- Divides two stacked SFP ports and houses the latch spring that serves both.
- Datum (mm): x back from the mouth, z from the middle between the ports.
- The port faces lie at z ±2.9.
- Side walls: 14.0 apart, 0.25 thick, with slits 1.55 long and 0.48 high, starting at z ±2.63, at x 13.5 and 26.8. The walls can be sprung apart while this part goes in.
- Behind: a connector starts at x 39.65.
- Latch spring: a U of 0.28 strip whose arms press outward under the port faces. Its two tongues, 5.0 wide, reach from x 9 to 0.3. They stand out into the ports and swing inward until their lips lie 0.5 from the middle.
- Each arm has a window, 2.05 long and 5.1 wide, centred on x 13.4. Through it comes a pull of 90 N toward the mouth.
- 300,000 are needed yearly.

Two decks and a front face make a U on its side, which leaves the hollow open behind for the spring. It is stainless 304, 0.25 thick, from a progressive die. This grade takes the tight folds, with an inside radius of 0.3.

Each deck has an opening 5.7 wide back to x = 11, which gives a tongue 0.35 a side. The face is notched in line with it.

The pull needs something to hook on. A bridge 4.0 wide and 2.0 long is sheared from each deck and pushed 0.3 inward, into the spring's window. It lies almost in line with the front tabs, so the force goes straight across to the walls.

Eight tabs, 1.5 wide, pass through the slits and are folded flat outside, so no fasteners are needed. They leave the die straight. The decks are 13.9 wide and end at x = 39.5, just ahead of the connector. Electropolishing takes off the burr.

CAD program (FreeCAD, mm):

```python
"""Latch separator."""

import math

import FreeCAD as App
import Part
from FreeCAD import Vector

T, R = 0.25, 0.3  # sheet, inside bend radius
BEND = R + T
FIT = 0.02
PORT_W = 14.0
SEPARATOR_H = 5.8
FACE_H, DECK_Z, DECK_W = SEPARATOR_H - 2 * BEND, (SEPARATOR_H - T) / 2, PORT_W - 0.1
DECK_L = 39.5  # ends 0.15 ahead of the connector
GAP_L, GAP_W, FACE_NOTCH = 11.0, 5.7, 0.95  # opening for each tongue
TAB, TAB_W, TAB_XS = (FIT, 0.65), 1.5, (13.5, 26.8)  # straight runs before and after the right-angle bend
BRIDGE_X, BRIDGE_L, BRIDGE_W, BRIDGE_H = 13.4, 4.0, 2.0, 0.3  # sheared inward from each deck, it takes the pull on the latch

ORIGIN = Vector(0, 0, 0)
X, Y, Z = Vector(1, 0, 0), Vector(0, 1, 0), Vector(0, 0, 1)


def centred_box(length, width, height):
    """A box centred on the origin."""
    return Part.makeBox(length, width, height, Vector(-length / 2, -width / 2, -height / 2))


def edges_along(shape, axis):
    """The straight edges of a box that run along an axis."""
    return [e for e in shape.Edges if abs(e.tangentAt(e.FirstParameter).dot(axis)) > 0.99]


def fold():
    """A right-angle bend between the front face and the upper deck."""
    quadrant = Part.makeBox(BEND, DECK_W, BEND, Vector(0, -DECK_W / 2, FACE_H / 2))
    start = Vector(BEND, -DECK_W / 2, FACE_H / 2)
    outer = Part.makeCylinder(BEND, DECK_W, start, Y)
    inner = Part.makeCylinder(R, DECK_W, start, Y)
    return outer.cut(inner).common(quadrant)


def deck_face():
    """The flat deck about z = 0, open for the tongue and the bridge."""
    gap = centred_box(2 * GAP_L, GAP_W, T)
    gap = gap.makeFillet(2 * T, edges_along(gap, Z))
    lance = centred_box(BRIDGE_W + 2 * FIT, BRIDGE_L, T).translated(Vector(BRIDGE_X, 0, 0))
    deck = Part.makeBox(DECK_L - BEND, DECK_W, T, Vector(BEND, -DECK_W / 2, -T / 2))
    corners = [e for e in edges_along(deck, Z) if e.CenterOfMass.x > DECK_L / 2]
    return deck.makeFillet(2 * T, corners).cut(gap).cut(lance)


def front_face():
    """The face between the ports."""
    notch = centred_box(4 * T, GAP_W, 2 * FACE_NOTCH)
    notch = notch.makeFillet(T / 2, edges_along(notch, X))
    face = Part.makeBox(T, DECK_W, FACE_H, Vector(0, -DECK_W / 2, -FACE_H / 2))
    return (
        face
        .cut(notch.translated(Vector(0, 0, SEPARATOR_H / 2)))
        .cut(notch.translated(Vector(0, 0, -SEPARATOR_H / 2)))
    )


def bridge():
    """A strip along y, pushed down between two cuts."""
    ramp = [(-BRIDGE_L / 2, 0), (BRIDGE_H - BRIDGE_L / 2, -BRIDGE_H), (BRIDGE_L / 2 - BRIDGE_H, -BRIDGE_H), (BRIDGE_L / 2, 0)]
    points = [Vector(-BRIDGE_W / 2, y, z - T / 2) for y, z in ramp]
    points += [Vector(-BRIDGE_W / 2, y, z + T / 2) for y, z in ramp[::-1]]
    profile = Part.makePolygon(points + points[:1])
    return Part.Face(profile).extrude(Vector(BRIDGE_W, 0, 0))


def tab():
    """A formed strip that leaves the origin along +y and turns to +z."""
    run, length = TAB
    x = -TAB_W / 2
    bend_z = BEND - T / 2  # height of the bend axis
    top = bend_z + length
    c = math.sqrt(0.5)

    p1 = Vector(x, 0, -T / 2)
    p2 = Vector(x, run, -T / 2)
    p3 = Vector(x, run + BEND, bend_z)
    p4 = Vector(x, run + BEND, top)
    p5 = Vector(x, run + R, top)
    p6 = Vector(x, run + R, bend_z)
    p7 = Vector(x, run, T / 2)
    p8 = Vector(x, 0, T / 2)
    outer_mid = Vector(x, run + BEND * c, bend_z - BEND * c)
    inner_mid = Vector(x, run + R * c, bend_z - R * c)

    profile = Part.Wire([
        Part.LineSegment(p1, p2).toShape(),
        Part.Arc(p2, outer_mid, p3).toShape(),
        Part.LineSegment(p3, p4).toShape(),
        Part.LineSegment(p4, p5).toShape(),
        Part.LineSegment(p5, p6).toShape(),
        Part.Arc(p6, inner_mid, p7).toShape(),
        Part.LineSegment(p7, p8).toShape(),
        Part.LineSegment(p8, p1).toShape(),
    ])
    return Part.Face(profile).extrude(Vector(TAB_W, 0, 0))


deck = deck_face().fuse(bridge().translated(Vector(BRIDGE_X, 0, 0)))
left_tab = tab()
right_tab = left_tab.mirror(ORIGIN, Y)
for x in TAB_XS:
    deck = deck.fuse(left_tab.translated(Vector(x, DECK_W / 2, 0)))
    deck = deck.fuse(right_tab.translated(Vector(x, -DECK_W / 2, 0)))

upper = (
    fold()
    .cut(centred_box(4 * BEND, GAP_W, 2 * SEPARATOR_H))
    .fuse(deck.translated(Vector(0, 0, DECK_Z)))
)

result = front_face().fuse(upper).fuse(upper.mirror(ORIGIN, Z)).removeSplitter()
Part.show(result)
```
